- Lets six hard string pads on a capo's bar yield separately, returns them, and holds them in place along the bar by friction.
- Datum: the bar's concave edge, 1.5 mm thick, radius 256.65 mm.
- Pads: each 7.3 mm long along the bar, at 7.6 mm pitch, centred on the bar. Above the bar's edge each has a space 1.25 mm high and 2.3 mm wide.
- The pads are pushed on from one end after this part is in place, and may be changed later.
- Load: 8.8 N per pad for hours; 33 N when overtightened.
- Must stay on the bar when pads slide over it.
- Hidden, but sweat reaches it.
- One per capo, 20,000 a year.

Each pad should have its own spring, but six tiny springs are six things to lose. One strip of soft rubber under all six does the same work, as each pad squeezes only its own stretch.

I choose neoprene sheet of 40 Shore A, which stands sweat, and glue it to the bar. At 1.5 mm thick it is squeezed by 0.25 mm in the pads' 1.25 mm space. That holds them by friction and takes up rattle. It is also 1.5 mm wide, so it has room to bulge: the rubber fills the 2.3 mm space when its height is 1.5 x 1.5 / 2.3 = 0.98 mm. So a pad can yield about 0.27 mm before it turns stiff, which also protects the rubber from overtightening.

The length, 45.6 mm, covers six pitches. The ends slope at 25 degrees over 0.9 mm, so that a pad climbs on without peeling the strip. Since the outline is flat, a steel-rule die cuts it from sheet, already curved to the bar.

The model, in OpenSCAD:

```openscad
// Cushion.
//
// The origin is the centre of the bar's middle line, 2.35 mm below the concave edge that carries the cushion; y points toward the strings.

$fn = 96;

FRET_R = 254;  // the pads' string faces lie on the fretboard's radius, 10 in
BAR_T = 1.5;
BAR_W = 4.7;
PAD_L = 8.8;
HOLLOW_DEEP = 0.6;
PAD_BACK = 0.85;
CUSHION_W = 1.5;
CUSHION_L = 45.6;
LEAD_L = 0.9;
LEAD_ANGLE = 25;  // slope on the cushion's ends, which leads the pads on
PAD_FACE = PAD_L - HOLLOW_DEEP - PAD_BACK - BAR_W / 2;  // from the bar's middle to the string
BAR_R = FRET_R + PAD_FACE;

// The point so high above the bar's middle line, so many degrees from its centre.
function on_bar(angle, height) =
    let (r = BAR_R - height)
    [r * sin(angle), BAR_R - r * cos(angle)];

// Points from the left end to the right, in so many steps.
function edge(length, height, steps = $fn) =
    [for (i = [0:steps])
        on_bar((i / steps - 0.5) * length / BAR_R * 180 / PI, BAR_W / 2 + height)];

seat = edge(CUSHION_L, 0);
top = edge(CUSHION_L - 2 * LEAD_L, CUSHION_W);
noses = edge(CUSHION_L, CUSHION_W - LEAD_L * tan(LEAD_ANGLE), steps = 1);

linear_extrude(height = BAR_T, center = true)
    polygon(concat(
        seat,
        [noses[1]],
        [for (i = [len(top) - 1:-1:0]) top[i]],
        [noses[0]]
    ));
```
